Weed and twigs must be kept from a ducted propeller on a survey boat, without choking the water's way in. Design a guard for the duct's mouth, 100 a year.

Datum: the propeller's axis, with x aft from the steering axis, in mm. The duct is 98 across outside, and its mouth is at x -32. Four M3 screws pass into it radially at x -26.5, top, bottom and sides. Ahead of it sits a nose cone, 41 across from x -40 to -51, then rounded and tapering to a tip at -82. A 6 mm cable enters the thruster radially at x -37, midway between two screws, and must stay free.

On land the floor is 56 below the axis. If the boat noses into a bank at full power, 45 N presses on the guard.

A mould could draw the rings and bars straight along the axis, with slides only for the four screw holes, but 100 a year would hardly pay for it. So the guard is printed in PA12 powder, which is tough and needs no supports.

Three rings step forward toward the nose cone, joined by twelve bars 2 mm thick. The inner ring clears the cone by 1.6 mm or more. Between rings the gaps are about 9 to 11 mm, narrow enough to hold back twigs and most weed while leaving the mouth largely open. The sloping cage helps weed to slide outward.

The outer ring ends at x -42, 10 mm ahead of the duct, so the cable passes between them with 2 mm on either side.

Four tabs, 10 x 2.5 mm, bridge that gap and lie on the duct under its own screws. If the bank presses with 45 N right at one tab, the 16.5 mm² beside its hole sees under 3 MPa. The tabs reach 51.5 mm from the axis, which leaves room for the screw heads above the floor.

The model, in build123d:

```python
"""Weed guard."""

from build123d import *

CLEAR = {3: 3.4, 4: 4.5, 5: 5.5}  # clearance holes
NOZZLE_R = 49
ARM_SCREW_X = -26.5
GUARD_TAB_T = 2.5


def outline(*corners):
    """A polygon through (u, v) or (u, v, radius) corners."""
    with BuildSketch() as sketch:
        Polygon(*[c[:2] for c in corners], align=None)
        for corner in corners:
            if len(corner) > 2:
                fillet(sketch.vertices().sort_by_distance((*corner[:2], 0))[0], corner[2])
    return sketch.sketch


def turned(*corners, axis=Axis.Z):
    """A solid of revolution: (r, z) corners about z, or (x, r) corners about x."""
    with BuildPart() as part:
        with BuildSketch(Plane.XZ):
            add(outline(*corners))
        revolve(axis=axis)
    return part.part


QUARTERS = (0, 90, 180, 270)
ARM_SCREWS = [Rot(a, 0, 0) * Pos(ARM_SCREW_X, 0, NOZZLE_R + GUARD_TAB_T) for a in QUARTERS]

with BuildPart() as guard:
    add(turned((-53, 46), (-52, NOZZLE_R + GUARD_TAB_T, 3), (-42, NOZZLE_R + GUARD_TAB_T), (-42, NOZZLE_R - 1), axis=Axis.X))
    for x, r in ((-58, 35), (-62, 22)):
        add(turned((x, r), (x, r + 2), (x + 8, r + 2), (x + 8, r), axis=Axis.X))
    for a in range(15, 360, 30):  # bars
        with BuildSketch(Plane.XZ.rotated((a, 0, 0))):
            Polygon((-61, 23), (-55, 23), (-44, NOZZLE_R), (-51, NOZZLE_R), align=None)
        extrude(amount=1, both=True)
    for a in QUARTERS:  # tabs that lie on the nozzle
        with Locations(Rot(a, 0, 0) * Pos(-44, 0, NOZZLE_R)):
            Box(23, 10, GUARD_TAB_T, align=(Align.MIN, Align.CENTER, Align.MIN))
    with Locations(*ARM_SCREWS):
        Hole(CLEAR[3] / 2, GUARD_TAB_T + 1)

result = guard.part
```
